This is the glossy front half of a robot's eyeball, which should look black yet let a depth camera see through it in infrared; we need 2,000 a year. From the ball's centre, with z along the gaze, an eyelid swings over it at 122.5 mm radius, the depth camera inside reaches out to 117.5 mm, and a rear skirt with a spigot 237.9 mm across and 3 mm deep is glued in at z = 0. It is held by four 2.9 mm tapping screws from a carrier at x = ±80, y = ±30, z = 63, which reach 6.5 mm into it, and it holds a flush light ring 45 mm across on the gaze axis, whose 48 mm flange lies between z = 110 and 112, in front of a circuit board with three 2.2 mm screws on a 28 mm radius; a hand that stops the ball makes the drive press with 12 N.

Smoked polycarbonate does both optical jobs: it looks black over a dark inside and passes infrared. It is also tough enough for an eye that gets touched. The radius of 121 mm leaves 1.5 mm to the lid, and the 2 mm wall leaves 1.5 mm to the camera. The wall is even and concentric, so it bends the camera's view very little.

The dome is moulded in a polished cavity and gated at its apex, so that the plastic flows evenly to the rim. The 45.6 mm bore for the light ring then removes the gate mark. A collar round the bore ends at z = 112 and seats the ring's flange.

Four bosses, about 20 mm long, reach back to the carrier, and three short ones hold the board at z = 110. If the ball is held, the drive gives 12 N × 121 mm = 1.5 N m; over screws 30 mm from the middle that is about 12 N per screw.

The model, in build123d:

```python
"""Eye dome. Smoked, so that it looks black and still passes the depth camera's infrared."""

import math
from build123d import *

EYE_R = 121
RING_R = 22.5
DRAFT = 0.6
EYE_WALL = 2
PLATE_Z = 60
LIGHT_Z = 110
DOME_SCREW = (80, 30)
LIGHT_SCREW_R = 28
UP = (Align.CENTER, Align.CENTER, Align.MIN)
SUB = Mode.SUBTRACT


def polar(r, degrees):
    return r * math.cos(math.radians(degrees)), r * math.sin(math.radians(degrees))


def corners(x, y):
    return [(sx * x, sy * y) for sy in (-1, 1) for sx in (1, -1)]


def leg(hypotenuse, side):
    return math.sqrt(hypotenuse**2 - side**2)


def lean(depth, degrees=DRAFT):
    return depth * math.tan(math.radians(degrees))


def facing(at, way):
    """A place whose z points along way."""
    return Location(Plane(at, z_dir=way))


def outline(*points, plane=Plane.XZ):
    """A closed outline. A point (x, y, r) is reached on an arc, anticlockwise if r is positive."""
    with BuildSketch(plane) as sketch:
        with BuildLine():
            for a, b in zip(points, points[1:] + points[:1]):
                RadiusArc(a[:2], b[:2], -b[2]) if len(b) > 2 else Line(a[:2], b[:2])
        make_face()
    return sketch.sketch


def rod(d, z0, z1, at=(0, 0), mode=Mode.ADD):
    with Locations((*at, min(z0, z1))):
        Cylinder(d / 2, abs(z1 - z0), align=UP, mode=mode)


def boss(d, root, tip, at=(0, 0), mode=Mode.ADD, draft=DRAFT):
    """A drafted round boss or core, d across at its tip."""
    radii = (d / 2 + lean(abs(tip - root), draft), d / 2)
    with Locations((*at, min(root, tip))):
        Cone(*(radii if tip > root else radii[::-1]), abs(tip - root), align=UP, mode=mode)


def bore(d, at, way, depth):
    """A hole that enters at a point and runs along way."""
    with Locations(facing(at, way)):
        Cylinder(d / 2, depth, align=UP, mode=SUB)


LIGHT_SCREW_AT = [polar(LIGHT_SCREW_R, a) for a in (30, 150, 270)]
DOME_HOLES = [(2 * RING_R + 0.6, (0, 0, EYE_R), (0, 0, -1), 11)]
holes = DOME_HOLES

inner = EYE_R - EYE_WALL
with BuildPart() as dome:
    for at in corners(*DOME_SCREW):
        boss(5.8, 90, PLATE_Z + 3, at)
    for at in LIGHT_SCREW_AT:
        boss(4.6, inner, LIGHT_Z, at)
    boss(2 * RING_R + 3.2, inner, LIGHT_Z + 2)
    Sphere(EYE_R - 1, mode=Mode.INTERSECT)
    revolve(outline((inner, 0), (EYE_R, 0), (0, EYE_R, EYE_R), (0, inner), (leg(inner, 1), 1, -inner)))
    boss(2 * RING_R - 0.6, LIGHT_Z, EYE_R - 5, mode=SUB)
    for hole in holes:
        bore(*hole)
    for at in corners(*DOME_SCREW):
        boss(2.3, PLATE_Z + 3, PLATE_Z + 17, at, SUB, draft=0.3)
    for at in LIGHT_SCREW_AT:
        rod(1.8, LIGHT_Z, LIGHT_Z + 5.6, at, SUB)

result = dome.part
```
